A small quadcopter's frame has a 3 mm motor plate and, 12 mm above its upper face, a 1.5 mm top plate; this part holds the two apart and ties them together at ten places, 6,000 a year. An M3 × 8 screw comes up through the motor plate's 3.2 mm hole and reaches 5 mm past its face, while from above another M3 screw reaches 4.5 mm below the top plate, both on the part's axis. If an arm bends in a crash the part sees at most 360 N along its axis, either way, and insulated wires pass 3.6 mm from that axis.

The two screws take up 9.5 of the 12 mm, so they never meet, and one M3 thread right through serves both ends. That is simpler than two blind holes, and the part can go in either way up.

It is turned from 6061-T6 bar, 6 mm across and 12 mm long. The wires leave room for 7.2 mm at most, so 6 mm keeps 0.6 mm free beside them. A 0.3 mm chamfer on each outer edge removes the burr that would hold the plates off their seat.

The chamfers and the plate's 3.2 mm hole leave π/4 × (5.4² − 3.2²) = 14.9 mm² of contact. At 360 N that is 24 MPa, besides the screw's own clamping, against the alloy's yield of about 270 MPa. A round body needs no alignment and comes straight off a bar lathe.

The part in build123d (millimetres):

```python
"""Arm spacer."""

import math
from build123d import *

GAP_H = 12
SPACER_D = 6
UP = (Align.CENTER, Align.CENTER, Align.MIN)
CUT = Mode.SUBTRACT


def outline(corners, plane=Plane.XY, inset=0):
    """A sketch through corners (x, y) or (x, y, radius)."""
    points = [c[:2] for c in corners]
    if sum(a[0] * b[1] - a[1] * b[0] for a, b in zip(points, points[1:] + points[:1])) < 0:
        points.reverse()
    with BuildSketch() as sketch:
        Polygon(*points, align=None)
        if inset:
            offset(amount=-inset, kind=Kind.INTERSECTION)
        for x, y, radius in (c for c in corners if len(c) > 2 and c[2]):
            fillet(sketch.vertices().sort_by_distance((x, y, 0))[0], max(radius - inset, 0.5) if inset else radius)
    return plane.location * sketch.sketch


def rod(d, z0, z1, at=((0, 0),), mode=Mode.ADD, axis="z"):
    """Round bosses or holes along an axis; at lists their places on the two other axes, in the order x, y, z."""
    mid = (z0 + z1) / 2
    with Locations(*({"x": (mid, a, b), "y": (a, mid, b), "z": (a, b, mid)}[axis] for a, b in at)):
        Cylinder(d / 2, abs(z1 - z0), rotation={"x": (0, 90, 0), "y": (90, 0, 0), "z": (0, 0, 0)}[axis], mode=mode)


def spin(profile, mode=Mode.ADD):
    """Revolves a profile of (radius, z) or (radius, z, corner radius) about z."""
    revolve(outline(profile, Plane.XZ), Axis.Z, mode=mode)


def drill_point(d):
    return d / 2 / math.tan(math.radians(59))


length = GAP_H
bore = 3
depth = None

with BuildPart() as part:
    Cylinder(SPACER_D / 2, length, align=UP)
    chamfer(part.edges().filter_by(GeomType.CIRCLE), 0.3)
    if depth:
        for end, way in ((0, 1), (length, -1)):
            spin([(0, end), (bore / 2, end), (bore / 2, end + way * depth), (1.25, end + way * depth), (1.25, end + way * (depth + 1.5)),
                (0, end + way * (depth + 1.5 + drill_point(2.5)))], CUT)
    else:
        rod(bore, 0, length, mode=CUT)

result = part.part
```
